A cabinet door has a thin plastic skin that must not carry bending. This part links each hinge to the door's upright stiffener. Take x from the door's meeting edge line; the skin's inner face has a radius of 695 mm about x = 0. The stiffener is a 50 × 25 mm box tube, centred at x = 44, with its broad side against the skin. The hinge's 8 mm arm lies on this part's upper face and is held by two M5 × 16 screws at x = 167 and 191, 9 mm behind the skin. The cabinet's seal begins at x = 209. A bump on the open door puts up to 100 N on its free edge at x = 1. 1,200 a year.

The block has to take a bending moment from the stiffener to the hinge and give the skin something to be bonded to. It is therefore one bar along the skin, from x = 9 to 201, 20 mm deep and 15 mm high, with its front on the skin's own curve.

Round the stiffener it deepens to 33 mm and becomes a jaw, open towards the skin. The jaw has 0.3 mm on each side for adhesive and at least 7.6 mm of metal behind the tube. The worst section is the jaw's back wall at x = 69: 100 N × 68 mm on 15 × 8.1 mm gives about 42 MPa, even with no help from the tube. At the first screw hole it is 17 MPa.

All of this is one flat outline, so it is laser-cut from 15 mm 6061-T6 plate. Two M5 threads go right through, and the screws reach 8 mm into them. Corners are rounded to 2 mm.

The model, in build123d:

```python
"""Hinge block. Runs from the hinge across the leaf and grips the stile, so that the skin carries no moment.

The origin lies on the hinge's axis, 244 mm from the line where the doors meet, and at half the block's height:
the brief's x is the model's x + 244. y runs into the cabinet, z up.
"""

import math
from build123d import *

FRONT = -350
BOW = 700
WALL = 3
BOW_Y = FRONT + BOW
DOOR_SINK = 2
DOOR_IN = DOOR_SINK + WALL  # the skin's inner face
PIVOT = (244, -293)
LEAF_DEEP = 18
BLOCK_X, BLOCK_DEEP, BLOCK_T, BLOCK_SCREW_X = (9, 201), 20, 15, (167, 191)
STILE = (50, 25)
STILE_X = 44
JAW = 8
JAW_ROOM = 0.3
TUBE_WALL = 2


def holes(d, points):
    """Round holes in the open sketch."""
    with BuildSketch() as pattern:
        with Locations(*points):
            Circle(d / 2)
    add(pattern.sketch, mode=Mode.SUBTRACT)


def bow_y(x, inset=0):
    """Where the bowed front lies at x."""
    return BOW_Y - math.sqrt((BOW - inset) ** 2 - x * x)


def from_pivot(x, inset):
    return x - PIVOT[0], bow_y(x, inset) - PIVOT[1]


def along_skin(x0, x1, gap, deep):
    """A strip that follows the inside of the door's skin."""
    with BuildSketch() as strip:
        with BuildLine():
            near, far = (ThreePointArc(*[from_pivot(x, DOOR_IN + inset) for x in (x0, (x0 + x1) / 2, x1)]) for inset in (gap, deep))
            Line(near @ 0, far @ 0)
            Line(near @ 1, far @ 1)
        make_face()
    return strip.sketch


BLOCK_SCREWS = [from_pivot(x, DOOR_IN + LEAF_DEEP / 2) for x in BLOCK_SCREW_X]
STILE_IN = BOW - math.sqrt((BOW - DOOR_IN) ** 2 - (STILE[0] / 2 - TUBE_WALL) ** 2) + STILE[1] / 2  # its corners lie on the skin
STILE_PLACE = Location((*from_pivot(STILE_X, STILE_IN), 0), (0, 0, math.degrees(math.asin(STILE_X / (BOW - STILE_IN)))))

with BuildPart() as block:
    with BuildSketch() as outline:
        add(along_skin(*BLOCK_X, 0, BLOCK_DEEP))
        add(along_skin(BLOCK_X[0], STILE_X + STILE[0], BLOCK_DEEP / 2, STILE[1] + JAW))
        with Locations(STILE_PLACE * Pos(0, STILE[1] / 2)):
            Rectangle(STILE[0] + 2 * JAW_ROOM, 2 * STILE[1], align=(Align.CENTER, Align.MAX), mode=Mode.SUBTRACT)
        fillet(outline.vertices(), 2)
        holes(5, BLOCK_SCREWS)
    extrude(amount=BLOCK_T / 2, both=True)

result = block.part
```
